Customers bolt hands and grippers to this part, the last one of a robot's wrist. Make 400 a year.

The tool face must follow ISO 9409-1-31.5-4-M5: four M5 threads on 31.5 mm, a 20 mm centring recess and a 5 mm dowel hole on the same circle. Take its centre as datum, z up toward the wrist.

Two side plates, 56 mm wide, carry the part. Their inner faces stand at y = −32.5 and y = 33.1, and each has two countersunk holes for M4 × 12 screws at x = ±20, z = 5; the plates are 5.5 mm thick. The wrist's barrel turns above, at z = 43. A thin cable with its plug comes down the middle into the tool. The tool's load is 5 kg, 87 mm below the face, in any direction. Tools are changed often.

Frequent tool changes wear threads and recess, so the part is 7075-T6, milled and anodised.

It is a plain block, 56 × 65.6 mm, that fills the gap between the side plates and ties them together. Its thickness comes from the threads. At 10 mm the M5 holes have two diameters of thread, and the M4 threads in the edges have 3 mm of metal above and below. They are 9 mm deep, for screws that reach 6.7 mm past the plates.

The load gives 5 × 9.81 × 0.087 = 4.3 N m at the face, which is light for four M5 screws. The 20 mm recess is 4 mm deep, and a 14 mm hole behind it passes the cable and its plug. The 5 mm dowel hole is reamed to slip, so tools come off without a puller.

The part in FreeCAD (millimetres):

```python
"""Tool flange. z = 0 is the face to ISO 9409-1-31.5-4-M5."""

import math
import FreeCAD as App
import Part
from FreeCAD import Vector

PITCH = {2: 0.4, 2.5: 0.45, 3: 0.5, 4: 0.7, 5: 0.8, 6: 1, 8: 1.25, 12: 1.75, 16: 2}
DOWEL_SLIP = 0.02
LEAD = 0.5  # lead-in chamfer of seats and pilots
YOKE_W = 56
TOOL_T = 10
TOOL_TAP = 9
YOKE_SCREWS = 40
TOOL_PCD, TOOL_PILOT, TOOL_DOWEL = 31.5, 20, 5  # ISO 9409-1-31.5-4-M5
SMALL_LENGTH = 65
Y = Vector(0, 1, 0)
Z = Vector(0, 0, 1)


def sin(degrees):
    return math.sin(math.radians(degrees))


def cos(degrees):
    return math.cos(math.radians(degrees))


def bolt_circle(pcd, count, z=0, phase=0):
    return [Vector(pcd / 2 * cos(phase + 360 * k / count), pcd / 2 * sin(phase + 360 * k / count), z) for k in range(count)]


def hole(shape, point, inward, d, depth):
    return shape.cut(Part.makeCylinder(d / 2, depth, point, inward))


def seat(shape, point, inward, d, depth):
    """A bore with its lead-in."""
    shape = hole(shape, point, inward, d, depth)
    return shape.cut(Part.makeCone(d / 2 + LEAD, d / 2, LEAD, point, inward))


def tapped(shape, point, inward, m, depth):
    """A blind thread, drilled three pitches deeper."""
    shape = hole(shape, point, inward, m, depth)
    return hole(shape, point, inward, round(m - PITCH[m], 2 if m < 4 else 1), depth + 3 * PITCH[m])


YOKE_GAP = 0.6  # between the module's cap and the rear plate

TOOL_SIDES = (-SMALL_LENGTH / 2, SMALL_LENGTH / 2 + YOKE_GAP)

flange = Part.makeBox(YOKE_W, TOOL_SIDES[1] - TOOL_SIDES[0], TOOL_T, Vector(-YOKE_W / 2, TOOL_SIDES[0], 0))
flange = seat(flange, Vector(0, 0, 0), Z, TOOL_PILOT, 4)
flange = hole(flange, Vector(0, 0, 0), Z, 14, TOOL_T)
for point in bolt_circle(TOOL_PCD, 4, phase=45):
    flange = hole(flange, point, Z, 5, TOOL_T)
flange = hole(flange, Vector(TOOL_PCD / 2, 0, 0), Z, TOOL_DOWEL + DOWEL_SLIP, TOOL_T)
for s in (-1, 1):
    for y, inward in zip(TOOL_SIDES, (1, -1)):
        flange = tapped(flange, Vector(s * YOKE_SCREWS / 2, y, TOOL_T / 2), Y * inward, 4, TOOL_TAP)

result = flange
Part.show(result)
```
